A small gear motor turns an M4 lead screw that works a robot fish's buoyancy tank. Your part joins the two and runs in the bearing that takes the screw's thrust.

Measure along the axis from the bearing's outer face, toward the motor.

- The bearing is 6 x 13 x 5, from 0 to 5. Its inner ring is 8.2 across. An M4 nut on the screw closes against it at 0.
- The lead screw reaches in to 7.
- The motor's shaft is 3 mm with a flat, 2.5 across it, and reaches back to 13. The frame's wall in front of the motor begins at 21.6.
- Your part is put in through an opening 11.2 across, just behind the bearing.

Thrust peaks at 250 N, either way, and the motor stalls at 0.127 N m. It is dry inside. Five a year.

If screw and motor shaft don't share an axis, the spindle wobbles in its bearing. So journal, thread and bore are turned in one set-up, from brass, which cuts cleanly.

The 6 mm journal starts 0.2 inside the bearing's face. The nut therefore clamps the inner ring against the shoulder at 5, not against the coupling's end. That shoulder is 8 across, so it touches only the inner ring.

The M4 thread is 8.5 deep and leaves 1 mm of wall in the journal. This is the weakest section: 250 N on 15.7 mm² gives 16 MPa, which brass bears easily.

The body is 10 across to pass the 11.2 opening, and ends at 19, clear of the frame. Its 3.05 bore takes 6 mm of the motor's shaft. An M3 cross thread at 16, halfway along, lets a set screw press on the flat.

The part in OpenSCAD (millimetres):

```openscad
// Coupling.

$fn = 96;
eps = 0.01;

BOND = 0.05;  // play of a bonded or sliding seat
END_PLAY = 0.2;  // from the bearing's outer face to the journal's end
LEAD_IN = 0.3;
PITCH = 0.7;  // M4
RUN_OUT = 2;  // pitches of drilled hole under a blind thread
SHAFT_D = 6;
BEARING_W = 5;
COUPLING_D = 10;
COUPLING_L = 19;
COUPLING_NECK_D = 8;
COUPLING_NECK = 9;
COUPLING_SET = 16;
COUPLING_TAP = 8.5;
MOTOR_SHAFT_D = 3;

// A hole up from z = 0, open at the bottom.
module drilled(d, depth) {
    translate([0, 0, -eps])
        cylinder(d = d, h = depth + eps);
}

// Blind thread, with the tap drill's run-out under it.
module tapped(size, pitch, depth) {
    drilled(size, depth);
    drilled(size - pitch, depth + RUN_OUT * pitch);
}

// Revolves a profile of [diameter, z] about z.
module turned(profile) {
    rotate_extrude()
        polygon([for (p = profile) [p[0] / 2, p[1]]]);
}

// A plain diameter with a lead-in at each end.
function shank(d, z0, z1) = [
    [d - 2 * LEAD_IN, z0],
    [d, z0 + LEAD_IN],
    [d, z1 - LEAD_IN],
    [d - 2 * LEAD_IN, z1]
];

module sleeve(outside, bore) {
    turned(concat(outside, [
        [bore, outside[len(outside) - 1][1]],
        [bore, outside[0][1]]
    ]));
}

COUPLING = concat(
    [
        [SHAFT_D - 2 * LEAD_IN, END_PLAY],
        [SHAFT_D, END_PLAY + LEAD_IN],
        [SHAFT_D, BEARING_W],
        [COUPLING_NECK_D, BEARING_W],
        [COUPLING_NECK_D, COUPLING_NECK]
    ],
    shank(COUPLING_D, COUPLING_NECK, COUPLING_L)
);

difference() {
    sleeve(COUPLING, MOTOR_SHAFT_D + BOND);

    translate([0, 0, END_PLAY])
        tapped(4, PITCH, COUPLING_TAP);

    // set screws, across both walls
    translate([0, 0, COUPLING_SET])
        rotate([90, 0, 0])
            cylinder(d = 3, h = COUPLING_D + 2 * eps, center = true);
}
```
